Inside a control cabinet that is 1,006 wide and 1,096 mm high, 26 electrical units weighing 39 kg together need a common mounting that can be wired on the bench and then put in whole. Four M8 bolts, 900 apart across and 920 mm apart in height about the middle, run through it and the cabinet's wall into the machine's frame, and spacers hold it 15 mm off that wall. In front of it the door lock's keeper stands 40 mm in from one side wall. Each unit has a 5.5 mm hole above and below: eight inverters in a row at 95 mm pitch, 166 mm between holes, seven servo drives likewise with 206 mm, and eleven others as the wiring layout places them. The drives need a good earth, and 20 sets are built a year.

I use one flat sheet, 960 x 1,040 mm, which leaves 23 mm at the sides and 28 mm at top and bottom. Moved 20 mm aside, the wired plate passes the lock's keeper with 3 mm to spare.

It is galvanised DX51D and stays unpainted. The 16 drives then sit on bare metal and are bonded to it through their mountings, as they need. Paint would have to be scraped off under each of them. But the four frame bolts alone are no sure earth for 16 drives. So the plate has a 6.6 mm hole, 430 mm to the right of its middle and 400 mm below it, for an earth wire. An M6 screw goes in from behind on the bench, and a nut in front clamps the ring terminal of a 10 mm² wire from the cabinet's earth bar onto the bare zinc.

At 3 mm the sheet gives an M5 screw almost four turns of thread. That holds units of a few kilograms, and nobody has to reach behind for nuts. There are 52 tapped holes, two for each unit, and the laser sets their positions. Four 9 mm holes take the frame bolts, so the load goes straight to the frame and not into the cabinet's thin wall.

CAD program (build123d, mm):

```python
"""Back plate."""

from build123d import *

SHEET = 3.04
CLEAR = {5: 5.5, 6: 6.6, 8: 9, 10: 11, 12: 13.5, 14: 15.5, 16: 17.5}  # ISO 273
NEAR, FAR = SIDES = (-1, 1)
SIDE_TIES_Z = (300, 1220, 2300, 3340)
CABINET_BOLTS = (900, SIDE_TIES_Z[1] - SIDE_TIES_Z[0])
BACK_PLATE = (960, 1040)
DEVICES = {  # width, height, depth and places on the back plate
    "Inverter": ((70, 150, 150), [(-430 + 95 * k, 320) for k in range(8)]),
    "Servo drive": ((70, 190, 150), [(-382.5 + 95 * k, 70) for k in range(7)]),
    "Lift inverter": ((140, 260, 185), [(385, 250)]),
    "Controller": ((150, 100, 80), [(330, -170)]),
    "Safety controller": ((70, 100, 110), [(-410, -170)]),
    "Brake relay": ((45, 100, 100), [(-150, -170)]),
    "Router": ((45, 100, 100), [(200, -170)]),
    "Power supply": ((70, 125, 120), [(-270, -170)]),
    "Contactor": ((55, 110, 115), [(10, -190), (90, -190)]),
    "Breaker block": ((320, 85, 75), [(-240, -370)]),
    "Mains filter": ((90, 150, 80), [(40, -380)]),
    "Terminal block": ((260, 55, 50), [(270, -400)])}
DEVICE_TAB = 16
EARTH_AT = (430, -400)  # an M6 screw holds the earth wire's ring terminal here


def grid(width, height, at=(0, 0)):
    """The corners of a rectangle; a size of 0 gives two points."""
    return sorted({(at[0] + i * width / 2, at[1] + j * height / 2) for i in SIDES for j in SIDES})


def through(points, d):
    """Holes along z through the piece in hand."""
    with Locations(*points):
        Hole(d / 2)


def device_screws(name, at=(0, 0)):
    return grid(0, DEVICES[name][0][1] + DEVICE_TAB, at)


with BuildPart() as plate:
    Box(*BACK_PLATE, SHEET)
    through(grid(*CABINET_BOLTS), CLEAR[8])
    through([EARTH_AT], CLEAR[6])
    through([p for name, (_, places) in DEVICES.items() for at in places for p in device_screws(name, at)], 5)

result = plate.part
```
